- Supports the left side of a robot's wrist, which swings between the two cheeks of a fork. The right side runs in a reducer's own bearing, which already fixes the wrist sideways.
- Datum: the swing axis, and the outer seat of the left cheek.
- The cheek is 10 mm thick. It has a 76 mm bore, right through, and eight M3 threads on an 83 mm circle. The seat is 92 mm across.
- Bearing to hold: 30 × 42 × 7 mm, from 0 to 7 mm outside the seat. Its inner ring sits against a shoulder on the wrist.
- A belt pulley turns from 10.5 mm outward.
- On the inner side, the heads of the wrist's own screws swing round the axis. They are 45.5 mm across in all, and come to 5 mm from the seat.
- Load: about 200 N across the axis, swinging at up to 294°/s.
- Spatter is kept out by a cover.
- 300 a year.

Since the right side fixes the wrist sideways, a shoulder here would force the bearing whenever the widths of fork and wrist do not agree. The bore therefore runs straight through, at 42.06 mm. The bearing finds its own place on the wrist's shoulder and is then set with retaining compound, which fills the 0.06 mm.

The rest is a turned ring. A spigot of 75.96 mm, 4 mm long, centres it in the cheek. A flange of 90 mm, 6 mm thick, takes the eight M3 screws. A collar of 50 mm carries the bore out to 9 mm, past the end of the bearing and 1.5 mm short of the pulley.

With 200 N on it, 6061 aluminium has strength to spare. It is turned in one clamping for bore and spigot, so that they run true, then drilled and anodised black.

CAD program (CadQuery, mm):

```python
"""Bearing carrier."""

import cadquery as cq

LEAD_IN = 0.5
PLAY = 0.04
CLEAR = {3: 3.4, 4: 4.5, 5: 5.5, 6: 6.6, 8: 9, 10: 11, 12: 13.5}

PILOT, FLANGE = 76, 90  # J5 gear
B6806 = (30, 42, 7)
SCREW_SIZE, SCREW_GRIP, SCREW_PCD = 3, 6, 83
CARRIER_BORE = B6806[1] + 0.06  # right through: the bearing finds its own place and line, and is then set with retaining compound

# Flange, with its seat on z = 0
carrier = (
    cq.Workplane("XY")
    .circle(FLANGE / 2)
    .extrude(SCREW_GRIP)
    .faces(">Z")
    .edges()
    .chamfer(LEAD_IN)
)

# Boss on top of the flange
carrier = (
    carrier.faces(">Z")
    .workplane()
    .circle(50 / 2)
    .extrude(9 - SCREW_GRIP)
    .faces(">Z")
    .edges()
    .chamfer(LEAD_IN)
)

# Pilot below the flange, and the bearing bore
carrier = (
    carrier.faces("<Z")
    .workplane()
    .circle((PILOT - PLAY) / 2)
    .extrude(4)
    .faces("<Z")
    .workplane()
    .hole(CARRIER_BORE)
    .faces("<Z")
    .edges()
    .chamfer(LEAD_IN)
)

# Screw holes through the flange
result = (
    carrier.faces(">Z")
    .workplane()
    .polarArray(SCREW_PCD / 2, 22.5, 360, 8)
    .hole(CLEAR[SCREW_SIZE])
)
```
